Bare steel handles on pliers are hard on the palm, so this handle needs a soft covering that stays put under a 400 N squeeze with wet or oily hands; 200,000 are needed a year. With the pivot's middle setting as datum, the covering runs from 36 mm to the handle's end at 182 mm, over steel that narrows from about 14 to 6 mm, is 4.8 mm thick for the first 5 mm, rises to about 9.3 mm over the next 8 mm and thins to 7.7 mm at the end, with its last 48 mm bent inward. At the widest setting the other half passes over the start of the covering, where the steel's top is at 5 mm. Its flat lies 7.15 mm above the handle half's outer face but ends 34 mm out; from about 37 mm its neck is down to 6.05 mm and then comes lower.

The handle narrows toward its end, so a pushed-on sleeve would loosen as soon as it slipped. The grip is therefore moulded in place, in TPE of about 80 Shore A, over degreased and primed steel. Adhesion and the handle's bend hold it.

It follows the steel with a wall of 1.2 mm at the sides and 1.5 mm on the faces, but only 0.7 mm on top at the start. With 1.5 mm there too, its top would lie at 5 + 1.5 = 6.5 mm, 0.45 mm higher than the passing neck. With the jaws parallel the neck would still stay beside the covering's rounded edge, but squeezed shut empty at the widest setting it would press a few tenths of a millimetre into that edge before the grips meet. With 0.7 mm the top lies at 5.7 mm, 6.05 - 5.7 = 0.35 mm under the neck. Up the steel's ramp, where the neck comes lower beside the edge, the top is about 0.6 mm thick, and it reaches its full 1.5 mm at about 52 mm. That keeps the neck about 0.3 mm off the covering when the grips meet. The steel stays covered from 36 mm on, and the squeeze bears on the sides, which keep their 1.2 mm. The melt fills the thin top last, so the mould is vented at the collar. Over the thick part the grip is about 12.3 mm across the faces, which spreads 400 N over an 80 mm palm at about 0.4 MPa.

The long edges have a 3 mm radius for the hand, and the collar's edge 0.3 mm, as its top is thin. A small nub at the tip takes the gate, so the melt runs along the handle in one direction.

The part in CadQuery (millimetres):

```python
"""Channel grip."""

from math import cos, radians, sin, tan
import cadquery as cq

THICK = 11.2  # jaws and joint
SHANK_T = 7
HANDLE_TOP, END_TOP, END_LOW = 9.5, 8, 0.5  # a handle thins toward its end
CHANNEL_COLLAR = 36
RAMP_FROM, RAMP_TO, BLEND_R = 5, 13, 6  # a handle thickens on a ramp, the channel half's just inside its collar
FAR = 200  # beyond either end of a half
PARTING, DRAFT, EDGE_R = 2.5, 5, 1.5
STOCK = 1.1  # on the faces of the head
SUNK, PAD_RAMP = 0.2, 4  # a handle lies below the machined outer face and ramps up to it
LOW_NECK, NECK_RAMP = 5, 12  # the handle is low here because the other half passes over it at the widest setting
SHANK_HALF, THROAT_X = 10.5, -13
GRIP_WALL, GRIP_FACE, GRIP_R, COLLAR_R = 1.2, 1.5, 3, 0.3
START_FACE = 0.7  # on top over the low neck, so that the other half clears the grip when squeezed shut
NUB_R, NUB_X, NUB_Y = 1.5, 0.5, 6.5  # the nub at a grip's tip, from its handle's end and back
SHANK = [(SHANK_HALF, -25, 52), (SHANK_HALF, 10, 3), (THROAT_X, 10, 3)]  # a stub, well inside the head
HANDLE = [(-48, 0, 120), (-19.5, 6, 55), (-0.5, 3.5, 2.7), (0.5, 9.2, 2.7), (-18, 12.8, 60), (-46.5, 7, 75)]
UPPER_ANGLE, CHANNEL_BACK, CHANNEL_END = 45, -24.6, 182
CHANNEL_HEEL = THROAT_X / cos(radians(UPPER_ANGLE)) - CHANNEL_BACK * tan(radians(UPPER_ANGLE))
HEEL_R = 6


def turned(corners, angle):
    c, s = cos(radians(angle)), sin(radians(angle))
    return [(x * c - y * s, x * s + y * c, r) for x, y, r in corners]


def handle(heel, back, end):
    return [(heel, back, HEEL_R), *((end + x, back + y, r) for x, y, r in HANDLE)]


OUTLINE = turned(SHANK, UPPER_ANGLE) + handle(CHANNEL_HEEL, CHANNEL_BACK, CHANNEL_END)
RAMP = [(CHANNEL_COLLAR + RAMP_TO, HANDLE_TOP, BLEND_R), (CHANNEL_COLLAR + RAMP_FROM, LOW_NECK, BLEND_R)]


def rounded(sketch, corners, inset=0):
    """The closed outline with corners (x, y, radius), counterclockwise, moved inward by inset."""
    points = [cq.Vector(x, y, 0) for x, y, _ in corners]
    for i, (_, _, r) in enumerate(corners):
        corner = points[i]
        back = (points[i - 1] - corner).normalized()
        on = (points[(i + 1) % len(points)] - corner).normalized()
        inward = (back + on).normalized()
        angle = back.getAngle(on) / 2
        centre = corner + inward * (r / sin(angle))
        convex = on.cross(back).z > 0
        radius = r - inset if convex else r + inset
        start = centre + (back * cos(angle) - inward) * (radius / sin(angle))
        end = centre + (on * cos(angle) - inward) * (radius / sin(angle))
        middle = centre - inward * radius
        sketch = sketch.lineTo(start.x, start.y) if i else sketch.moveTo(start.x, start.y)
        if r:
            sketch = sketch.threePointArc((middle.x, middle.y), (end.x, end.y))
    return sketch.close()


def drafted(wall, side, radius):
    """A body drafted both ways from the outline plus a wall, cut to its side view and rounded along its walls."""
    sections = [
        rounded(cq.Workplane("XY", origin=(0, 0, z)), OUTLINE, abs(z - PARTING) * tan(radians(DRAFT)) - wall).val()
        for z in (PARTING - THICK, PARTING, PARTING + THICK)]
    return (
        cq.Workplane(obj=cq.Solid.makeLoft(sections, True))
        .intersect(rounded(cq.Workplane("XZ"), side).extrude(FAR))
        # the rims of the walls: neither across the body nor touching the parting line
        .edges("not |Y")
        .filter(lambda e: min(abs(p.z - PARTING) for p in (e.startPoint(), e.endPoint())) > 1)
        .fillet(radius)
    )


def machined():
    """The handle as forged, with its outer face cut."""
    start, run_out = CHANNEL_COLLAR - NECK_RAMP, CHANNEL_COLLAR + 1
    side = [
        (start, -STOCK, 0), (run_out - PAD_RAMP, -STOCK, BLEND_R), (run_out, SUNK, BLEND_R),
        (FAR, END_LOW, 0), (FAR, END_TOP, 0),
        *RAMP, (CHANNEL_COLLAR, LOW_NECK, BLEND_R), (start, SHANK_T + STOCK, 0)]
    faces = cq.Workplane("XY").box(2 * FAR, 2 * FAR, THICK, centered=(True, True, False))
    return drafted(0, side, EDGE_R).intersect(faces)


def sleeve():
    """The outside of a grip, which follows its handle."""
    x = CHANNEL_COLLAR
    ramp = [  # stays thin up the steel's ramp and reaches the full face just past it
        (x + RAMP_TO + GRIP_FACE, HANDLE_TOP + GRIP_FACE, BLEND_R),
        (x + RAMP_FROM, LOW_NECK + START_FACE, BLEND_R)]
    side = [
        (x, SUNK - GRIP_FACE, 0), (FAR, END_LOW - GRIP_FACE, 0), (FAR, END_TOP + GRIP_FACE, 0),
        *ramp, (x, ramp[-1][1], 0)]
    nub = cq.Plane((CHANNEL_END + NUB_X, CHANNEL_BACK + NUB_Y, PARTING), (-1, 0, 0), (0, 0, 1))
    return (
        drafted(GRIP_WALL, side, GRIP_R)
        .faces("<X").edges().fillet(COLLAR_R)
        .union(cq.Workplane(nub).sphere(NUB_R))
    )


result = sleeve().cut(machined())
```
